Job: hang a small camera's levelling motor below the roof of its housing, without letting the picture shake.

Datum: the motor's axis, which runs front to rear, and the motor's rear face.
- The motor, 40 mm across, sits in front, held by four M3 on a 19 mm circle at 45°. Its own leads leave at its side; those of the camera's tilt motor pass through its hollow shaft, and behind it through a bush that needs a 10 mm hole.
- An M3 stop post stands 24 mm above the axis.
- Overhead is a fixed channel, 29.2 mm wide inside, whose web is 85.5 mm above the axis and has 2 mm inside bends. M3 screws through its sides meet two 25 mm spacers, 63 and 75 mm up and 10 mm behind the face.

About 0.27 kg hangs on it, centred some 42 mm ahead of the face; a landing can reach 14 g. 150 a year.

The load hangs well forward, so the part nods if it is limp. A flat strip 29 mm wide and 2 mm thick has a second moment of only 19 mm⁴. With its edges turned back into cheeks, the shallowest part, 11 mm deep, has about 930, nearly fifty times as much. So it is a channel in 2 mm 5052, laser-cut and bent.

It is 25 mm wide inside, which the spacers fill, and 29 mm outside, which slides into the fixed channel with 0.1 mm a side. Screws through both pairs of cheeks clamp solidly on the spacers. The cheeks deepen to 16 mm there. The top ends 2.5 mm below the overhead web, clear of its bends.

A landing brings about 1.6 N m, or 13 MPa. The motor's screw holes come within about 2 mm of the bends and would pull oval, so they are drilled after bending. The part is then tumbled, so leads don't chafe, and anodised.

The model, in build123d:

```python
"""Roll bracket. The motor's four holes lie close to the bends, and are drilled afterwards.
Drawn lying down: the origin is on the motor's axis at its rear face, x points up and z to the rear."""

import math
from build123d import *

UP = (Align.CENTER, Align.CENTER, Align.MIN)
CUT = Mode.SUBTRACT
M3_CLEAR = 3.4
ARM_Z = 464
BELLY_H = 61
BELLY_Z = ARM_Z - BELLY_H
BELLY_PLATE_T = 2
UNDER_Z = BELLY_Z - BELLY_PLATE_T
DAMPER_H = 25
GIMBAL_PLATE_T = 3
PAN_T = 1.5
STOP_R = 24
SERVO_H = 20
SERVO_HOLES_D = 19
CABLE_HOLE = 10
DAMPER_PLATE_Z = UNDER_Z - DAMPER_H - GIMBAL_PLATE_T
PAN_Z = DAMPER_PLATE_Z - SERVO_H - PAN_T
EYE_Z = 264
SHEET_T, SHEET_R = 2.5, 2.5
YOKE_Y = 11
CHANNEL_T = 2
CHANNEL_R = 2
SPACER_L = 25
BRACKET_Y, BRACKET_FOOT, BRACKET_HEAD, BRACKET_CHEEK = YOKE_Y + SERVO_H, 15, 4.5, (11, 16)
BEAM_CHEEK = (12, 29)
SPACER_Y, SPACER_DROPS = BRACKET_Y + 10, (12.5, 24.5)


def polar(r, angle):
    return r * math.cos(math.radians(angle)), r * math.sin(math.radians(angle))


SERVO_HOLES = [polar(SERVO_HOLES_D / 2, a) for a in (45, 135, 225, 315)]


def bend_section(way, thick=SHEET_T, radius=SHEET_R):
    """A right-angle bend in the sheet, from flat at the origin up toward way."""
    with BuildSketch() as section:
        with Locations((0, thick + radius)):
            Circle(thick + radius)
            Circle(radius, mode=CUT)
            Rectangle(9, 9, align=(Align.MIN if way > 0 else Align.MAX, Align.MAX), mode=Mode.INTERSECT)
    return section.sketch


CHANNEL_OUT = CHANNEL_T + CHANNEL_R


def channel(web, cheek):
    """A web along x, with a cheek bent up at each side; the cheek is drawn from the end of its bend."""
    box, bend = web.bounding_box(), bend_section(1, CHANNEL_T, CHANNEL_R)
    with BuildPart() as part:
        with BuildSketch(Plane((box.min.X, box.max.Y, 0), (0, 1, 0), (1, 0, 0))):
            add(bend)
        extrude(amount=box.size.X)
        with BuildSketch(Plane((0, box.max.Y + CHANNEL_OUT, CHANNEL_OUT), (1, 0, 0), (0, -1, 0))):
            add(cheek)
        extrude(amount=CHANNEL_T)
        mirror(about=Plane.XZ)
        extrude(web, CHANNEL_T, dir=(0, 0, 1))
    return part.part


def bracket_faces():
    """The web, about the roll axis, and a cheek."""
    roof, (slim, deep) = PAN_Z - EYE_Z, [h - CHANNEL_OUT for h in BRACKET_CHEEK]
    head = roof - BRACKET_HEAD
    with BuildSketch() as web:
        with Locations((-BRACKET_FOOT, 0)):
            Rectangle(BRACKET_FOOT + head, SPACER_L - 2 * CHANNEL_R, align=(Align.MIN, Align.CENTER))
        Circle(CABLE_HOLE / 2, mode=CUT)
        with Locations((STOP_R, 0)):
            Circle(M3_CLEAR / 2, mode=CUT)
    with BuildSketch() as cheek:
        Polygon((-BRACKET_FOOT, 0), (head, 0), (head, deep), (roof - BEAM_CHEEK[1], deep), (BRACKET_FOOT, slim), (-BRACKET_FOOT, slim), align=None)
        fillet(cheek.vertices().filter_by(lambda v: v.Y > 1), 3)
        with Locations(*[(roof - drop, SPACER_Y - BRACKET_Y - CHANNEL_OUT) for drop in SPACER_DROPS]):
            Circle(M3_CLEAR / 2, mode=CUT)
    return web.sketch, cheek.sketch


bent = channel(*bracket_faces())
with BuildPart() as bracket:
    add(bent)
    with Locations(*SERVO_HOLES):
        Cylinder(M3_CLEAR / 2, CHANNEL_T, align=UP, mode=CUT)

result = bracket.part
```
